A depth camera looks out through the front cover of a mobile robot, and needs a clear pane in front of it.

- Opening in the cover: 112 x 54 mm, corners of 3 mm.
- The cover is ABS, 3 mm thick, bowed across its width to R1500 outside.
- Inside, the wall is straight upward from 1 mm below the opening; lower down it bends in to a foot.
- The camera is 90 mm wide. Its face is 10 mm behind the cover's outer skin.
- The camera must see without distortion.
- The pane must not be pushed in or out by a knock, and must not stand out where racks could catch it.
- 300 a year.

Polycarbonate takes knocks that would crack acrylic or glass. I mill the pane from flat sheet, because a flat pane with parallel faces doesn't bend the camera's view as a curved one could.

It has a step. The front, 111.7 x 53.7 mm, fills the opening with 0.15 mm of play all round. Behind it a rim, 124 x 55 mm and 1.7 mm thick, is bonded to the wall's inner face. The rim reaches 6 mm past the opening at each side, where the bond has room, and only 0.5 mm above and below, because the wall bends in just under the opening.

A flat rim touches the bowed wall at its two ends. From there a step of 3.3 mm brings the front level with the skin at the sides of the opening, and 1 mm below it in the middle. In all the pane is 5 mm thick and clears the camera by about 4 mm.

The part in CadQuery (millimetres):

```python
"""Window."""

import cadquery as cq

WINDOW_W = 112
WINDOW_H = 54
WINDOW_R = 3


def slab(w, l, r, z0, z1):
    return (
        cq.Workplane("XY", origin=(0, 0, z0))
        .rect(w, l)
        .extrude(z1 - z0)
        .edges("|Z")
        .fillet(r)
    )


PANE_W, PANE_RIM, PANE_STEP, PANE_PLAY = 124, 1.7, 3.3, 0.15  # its rim is bonded behind the wall

pane = slab(PANE_W, WINDOW_H + 1, WINDOW_R, -PANE_RIM, 0).union(
    slab(WINDOW_W - 2 * PANE_PLAY, WINDOW_H - 2 * PANE_PLAY, WINDOW_R, 0, PANE_STEP)
)

result = pane
```
